- Middle link of an air tool's hose swivel: turns on one hollow pivot and carries the next, at right angles. It passes air at 6.3 bar.
- Datum: axis of the first pivot.
- First pivot: 12.38 mm across, 19.3 mm long between a 17 mm hexagon and a 15 mm cap. O-rings 10 x 1.5 lie 6.3 mm each side of its middle; air comes out between them.
- Hose socket to be carried: 12.5 mm bore, 19 mm wide, its middle 19.85 mm from the datum. Its 5 mm air port is at mid-width. It needs a seal on each side of the port.
- A cap with an M6 thread, 7.7 mm long, and an O-ring 6.5 x 1 keeps the socket on.
- Both joints turn fully and stay where they are set.
- Hose tug: 150 N, 25 mm from the second pivot's axis.
- Damp, dusty air; 6,000 a year.

The link is turned and milled from square 6061 aluminium bar, 19 mm across.

The 12.5 mm eye is 19 mm wide, which leaves 0.3 mm of end play on the first pivot. Going in, an O-ring has to pass the 5 mm air port. There the eye is relieved to 13.5 mm with 30 degree ramps, so the free ring, 13 mm outside, misses the port's edge.

The second pivot is a 12.38 mm spigot, 19.3 mm long, with two O-ring grooves and a 10 mm waist between them. A 4 mm cross hole feeds the waist all round, so air passes at any angle. It sits 0.85 mm short of the middle to make room for the cap's thread. The tug's moment is 150 x 25 = 3,750 N mm. The socket can turn so that the cross hole lies in the most stressed sides of the waist, where the section modulus is only about 39 mm³. Taken whole there, the moment bends the waist at about 95 MPa; 6061-T6 yields at about 240 MPa.

The model, in CadQuery:

```python
"""Swivel block."""

from math import radians, sqrt, tan
import cadquery as cq

EDGE = 0.3
PITCH = 1
GLAND_W = 2.15
WIDE_SEAL_D, WIDE_GLAND_D = 10, 12.5  # gland of an O-ring 10 x 1.5
FINE_GLAND_D = 8.1
LEAD_IN_ANGLE = 30
BLOCK = 19
BLOCK_END = 10.2
DOME_H = 11.5
DOME_R = 26
END_CAP_THREAD = 6
END_CAP_TAPPED = 10.6
END_CAP_GLAND = 1.6
END_CAP_SUNK = END_CAP_GLAND + PITCH  # clears the run-out of the cap's rolled thread
SPIGOT_HOLE, SPIGOT_PORT_D, SPIGOT_SEAL_AT, WAIST_D, WAIST_L, EYE_MOUTH = 5, 4, 6.3, 10, 6, 13.5
EYE_RELIEF_L = SPIGOT_HOLE + 0.6  # a relief in each eye, in which the outer O-ring passes the port untouched
SPIGOT_D = WIDE_GLAND_D - 0.12
SPIGOT_L = BLOCK + 0.3
SPIGOT_PORT_AT = 8.8


def spigot(x):
    # The hollow pivot of a swivel block, from x on: a ported waist between two seal grooves
    outer = SPIGOT_L / 2 - SPIGOT_SEAL_AT - GLAND_W / 2
    groove, land = (WIDE_SEAL_D, GLAND_W), (SPIGOT_D, SPIGOT_SEAL_AT - (GLAND_W + WAIST_L) / 2)
    body = cq.Workplane("YZ", origin=(x, 0, 0)).circle(SPIGOT_D / 2).extrude(outer)
    for d, length in (groove, land, (WAIST_D, WAIST_L), land, groove, (SPIGOT_D, outer)):
        body = body.faces(">X").workplane().circle(d / 2).extrude(length)
    body = (
        body.faces(">X").edges().chamfer(EDGE)
        .faces(">X").workplane().cboreHole(END_CAP_THREAD + 0.2, FINE_GLAND_D, END_CAP_GLAND, END_CAP_SUNK)
        .faces(">X").workplane().hole(END_CAP_THREAD, END_CAP_TAPPED)
        .faces(">X").edges(cq.selectors.RadiusNthSelector(0)).chamfer(0.2)
    )
    port = cq.Workplane("XY", origin=(x + SPIGOT_PORT_AT, 0, 0)).circle(SPIGOT_PORT_D / 2).extrude(SPIGOT_D, both=True)
    return body.cut(port)


def swivel_cube():
    """Square bar with a domed end and turned corners, bored across for a spigot and relieved round the port."""
    def dome(y):
        return DOME_R - DOME_H - sqrt(DOME_R**2 - y**2)

    cube = (
        cq.Workplane("XY")
        .moveTo(-DOME_H, 0)
        .threePointArc((dome(7), 7), (dome(14), 14))
        .lineTo(BLOCK_END - 2, 14)
        .lineTo(BLOCK_END, BLOCK / 2 - 0.2)
        .lineTo(BLOCK_END, 0)
        .close()
        .revolve(360, (0, 0, 0), (1, 0, 0))
        .intersect(cq.Workplane("XY").box(2 * DOME_R, BLOCK, BLOCK))
        .faces(">Z").workplane().cskHole(WIDE_GLAND_D, EYE_MOUTH, 90)
        .faces("<Z").workplane().cskHole(WIDE_GLAND_D, EYE_MOUTH, 90)
    )
    r, half = EYE_MOUTH / 2, EYE_RELIEF_L / 2
    ramp = half + (r - WIDE_GLAND_D / 2) / tan(radians(LEAD_IN_ANGLE))
    relief = (
        cq.Workplane("XZ")
        .polyline([(0, -ramp), (WIDE_GLAND_D / 2, -ramp), (r, -half), (r, half), (WIDE_GLAND_D / 2, ramp), (0, ramp)])
        .close()
        .revolve(360, (0, 0, 0), (0, 1, 0))
    )
    return cube.cut(relief)


block = (
    swivel_cube()
    .union(spigot(BLOCK_END))
    .faces(">X").workplane(origin=(0, 0, 0)).hole(SPIGOT_HOLE, BLOCK_END + SPIGOT_L)
)

result = block
```
